The wire feeder of a welding head is live at arc voltage, about 44 V, while the gearbox under it is not. Four M6 screws hold the feeder down, and each needs an insulator between screw and feeder.

Each screw passes through a 9 mm hole, 12 mm long, at the bottom of a round recess 20 mm wide and 4 mm deep. An 18 mm washer goes under its head. The screws are tightened to 4 N·m, about 3.3 kN of pull. Sideways forces go through separate dowels, so the insulator carries only the clamping load. The place is warm and dusty, and the screws must not work loose. With four to a head and 50 heads, that makes 200 a year.

The piece must insulate and also stay firm under 3.3 kN for years. Phenolic laminate creeps far less than a soft plastic, and at 200 a year it is simply turned from rod.

It is a sleeve with a rim. The sleeve is 8.9 mm outside and 6.3 mm inside, so 1.3 mm of laminate surrounds the screw. It reaches 11.5 mm into the 12 mm hole. Being 0.5 mm short, it never touches the bottom, and the whole pull goes through the rim.

The rim is 3 mm thick and 19.5 mm across, just inside the recess. It stands out 0.75 mm beyond the washer all round, and 1 mm of air is left between the washer and the live wall. Under the washer the pressure is 3,300 / 191 mm² = 17 MPa, low for laminate.

CAD program (build123d, mm):

```python
"""Feed bush."""

from functools import cache
from build123d import *

LEAD_IN = 0.5
BUSH_RIM = 3
BUSH_PLAY = 0.3
GEAR_TOP = 22
GEAR_COVER_T = 10
DECK = GEAR_TOP + GEAR_COVER_T
WIRE_Z = 58
ROLLER_W = 12
INSULATOR_T = 4
FEED_BOTTOM, FEED_TOP = DECK + INSULATOR_T, WIRE_Z - ROLLER_W / 2
FEED_BUSH_D, FEED_RIM_D, FEED_SINK = 9, 19.5, 4


def turned(points):
    """A half section of (radius, z) points, revolved about Z."""
    with BuildPart() as part:
        with BuildSketch(Plane.XZ):
            Polygon(*points, align=None)
        revolve(axis=Axis.Z)
    return part.part


def steps(start, sizes, inside=False, lead=LEAD_IN):
    """One side of a half section from (diameter, end) steps, with a lead-in on each outer corner."""
    points, way = [], -1 if inside else 1
    for k, (d, end) in enumerate(sizes):
        r = d / 2
        rises = [way * (d - sizes[n][0]) / 2 if 0 <= n < len(sizes) else 9 for n in (k - 1, k + 1)]
        first, last = (min(lead, round(rise / 2, 1)) if rise > 0.15 and d else 0 for rise in rises)
        points += [(r - way * first, start), (r, start + first)] if first else [(r, start)]
        points += [(r, end - last), (r - way * last, end)] if last else [(r, end)]
        start = end
    return points


def stepped(start, outside, inside=None, lead=LEAD_IN):
    """A turned piece from its outer and inner steps."""
    bore = steps(start, inside or [(0, outside[-1][1])], True, lead)
    return turned(steps(start, outside, False, lead) + bore[::-1])


@cache
def make_feed_bush():
    length = FEED_TOP - FEED_BOTTOM - FEED_SINK - 0.5
    return stepped(-length, [(FEED_BUSH_D - 0.1, 0), (FEED_RIM_D, BUSH_RIM)], [(6 + BUSH_PLAY, BUSH_RIM)], 0.3)


result = make_feed_bush()
```
